Design the cover for a crawler's motor controller. It shuts in a 60 x 65 x 1.6 mm circuit board and holds it down on an aluminium base. The datum is the board's underside; x runs across, y to the rear, and the board spans y = -32 to 33.

- M2.5 x 16 screws pass through the board at x = ±26.5, y = -28.5 and 29, into the base. The base's rim is level with the datum.
- Signal sockets stand 7 mm above the board, with 5, 3 and 2 poles at (19, -7.5), (22.5, -15.5) and (12, -15.5). Their plugs, 4.95 mm wide and 14.1, 9.1 and 6.6 mm long, enter from above.
- Three power plugs, 10.2 x 5.2 mm, lie level with the board's top face at x = -16, 0 and 16 and enter from the rear. Their sockets stand at least 1 mm past the board's edge.
- A slide switch's 2 mm knob sticks out toward negative x at y = -10, 3.95 mm up, and slides 1 mm to each side.
- Side plates stand 66 mm apart. The roof is 13 mm up at the front edge, and 1.4 mm leads cross there.
- Mud and splashes; the board is lacquered. 100 a year.

This is a thin box with openings on two sides and the top, so I print it in PA12 powder, which needs no tool and no supports. Walls and top are 1.4 mm, with 0.5 mm of air round the board. The outside is 63.8 mm wide, inside the 66 mm between the plates.

Four corner posts come down onto the board's top face. The rim stops 0.2 mm above the base, so the screws clamp the board and not the walls.

The top is 11.2 mm up, which leaves 1.2 mm over the signal sockets. Each top opening gives its plug 0.4 mm a side. The rear openings are 11 mm wide and clear the power plugs by the same amount at the sides and on top. The switch gets a 5 mm slot for its travel.

The rear openings and the slot run down through the rim, so that the lid drops over the power sockets and the knob. That leaves 1.6 mm under each power plug and 2.95 mm under the knob. Splashes and thin mud get in there: the lid keeps off only the coarse dirt, and the board depends on its lacquer.

A 3 mm bevel along the front top edge makes room for the leads under the roof. The wall is thickened behind it, so the bevel doesn't cut through.

The model, in build123d:

```python
"""Controller lid. Its posts press the board onto the base; plugs and switch reach through its openings, which aren't sealed."""

import math
from build123d import *

M25_CLEAR = 2.7
CAB_W = 66
BOARD_W = 60
BOARD_Y = (-32, 33)
BOARD_T = 1.6
BOARD_HOLES = [(x, y) for y in (-28.5, 29) for x in (-26.5, 26.5)]
BOARD_BOSS = 6
LID_WALL = 1.4
LID_GAP = 0.5
LID_TOP = 11.2
LID_BEVEL = 3
XT30 = (10.2, 5.2)
MOTOR_SOCKET_X = 16
XH_PITCH = 2.5
XH_END = 4.9
XH_W = 5.75
SIGNALS = {"Radio": (5, (19, -7.5)), "Servo": (3, (22.5, -15.5)), "Sensor": (2, (12, -15.5))}  # poles and place
SWITCH = (4.4, 8.6, 4.7)
SWITCH_AT = (-27.3, -10)
SWITCH_KNOB = (4, 2)


def discs(*places):
    """Circles (x, y, diameter) as one sketch."""
    with BuildSketch() as sketch:
        for x, y, d in places:
            with Locations((x, y)):
                Circle(d / 2)
    return sketch.sketch


def panel(xs, ys, corner=0):
    with BuildSketch() as sketch:
        with Locations((sum(xs) / 2, sum(ys) / 2)):
            RectangleRounded(abs(xs[1] - xs[0]), abs(ys[1] - ys[0]), corner) if corner else Rectangle(abs(xs[1] - xs[0]), abs(ys[1] - ys[0]))
    return sketch.sketch


def about(size):
    return -size / 2, size / 2


def layer(sketch, low, high, mode=Mode.ADD, plane=Plane.XY):
    """Extrudes a sketch between two levels."""
    extrude(plane.offset(low) * sketch, high - low, dir=plane.z_dir, mode=mode)


def holes(places, d, low, high, plane=Plane.XY):
    layer(discs(*[(*place, d) for place in places]), low, high, Mode.SUBTRACT, plane)


UP_X = Plane.YZ  # sketches in (y, z), levels along x


def round_board(by, corner):
    return panel(about(BOARD_W + 2 * by), (BOARD_Y[0] - by, BOARD_Y[1] + by), corner)


LID_Y = BOARD_Y[0] - LID_GAP - LID_WALL, BOARD_Y[1] + LID_GAP + LID_WALL
POWER_SOCKETS = -MOTOR_SOCKET_X, 0, MOTOR_SOCKET_X  # rear motor, battery, front motor


def board_corners(reach, corner):
    """A boss at each of the board's holes, which runs out past the board's corner."""
    span_of = lambda at, edge: (at - math.copysign(BOARD_BOSS / 2, at), edge + math.copysign(reach, at))
    return [panel(span_of(x, about(BOARD_W)[x > 0]), span_of(y, BOARD_Y[y > 0]), corner) for x, y in BOARD_HOLES]


def xh_outline(poles, grow=0):
    return panel(about((poles - 1) * XH_PITCH + XH_END + 2 * grow), about(XH_W + 2 * grow))


with BuildPart() as lid:
    layer(round_board(LID_GAP + LID_WALL, 2), 0.2, LID_TOP)
    layer(round_board(LID_GAP, 0.6), 0, LID_TOP - LID_WALL, Mode.SUBTRACT)
    for post in board_corners(1, 0.5):
        layer(post, BOARD_T, LID_TOP)
    layer(panel(about(BOARD_W + 2), (BOARD_Y[0] - 1, BOARD_Y[0] + LID_BEVEL)), LID_TOP - LID_BEVEL - 1, LID_TOP)
    with BuildSketch(UP_X):
        Polygon((LID_Y[0], LID_TOP - LID_BEVEL), (LID_Y[0] + LID_BEVEL, LID_TOP), (LID_Y[0], LID_TOP), align=None)
    extrude(amount=CAB_W, both=True, mode=Mode.SUBTRACT)
    holes(BOARD_HOLES, M25_CLEAR + 0.2, 0, LID_TOP)
    for x in POWER_SOCKETS:
        layer(Pos(x, 0) * panel(about(XT30[0] + 0.8), (BOARD_Y[1], LID_Y[1])), 0, BOARD_T + XT30[1] + 0.4, Mode.SUBTRACT)
    for poles, place in SIGNALS.values():
        layer(Pos(*place) * xh_outline(poles), BOARD_T, LID_TOP, Mode.SUBTRACT)
    layer(Pos(0, SWITCH_AT[1]) * panel((-CAB_W / 2, -BOARD_W / 2), about(2 * SWITCH_KNOB[1] + 1)), 0, BOARD_T + (SWITCH[2] + SWITCH_KNOB[1]) / 2 + 0.4, Mode.SUBTRACT)

result = lid.part
```
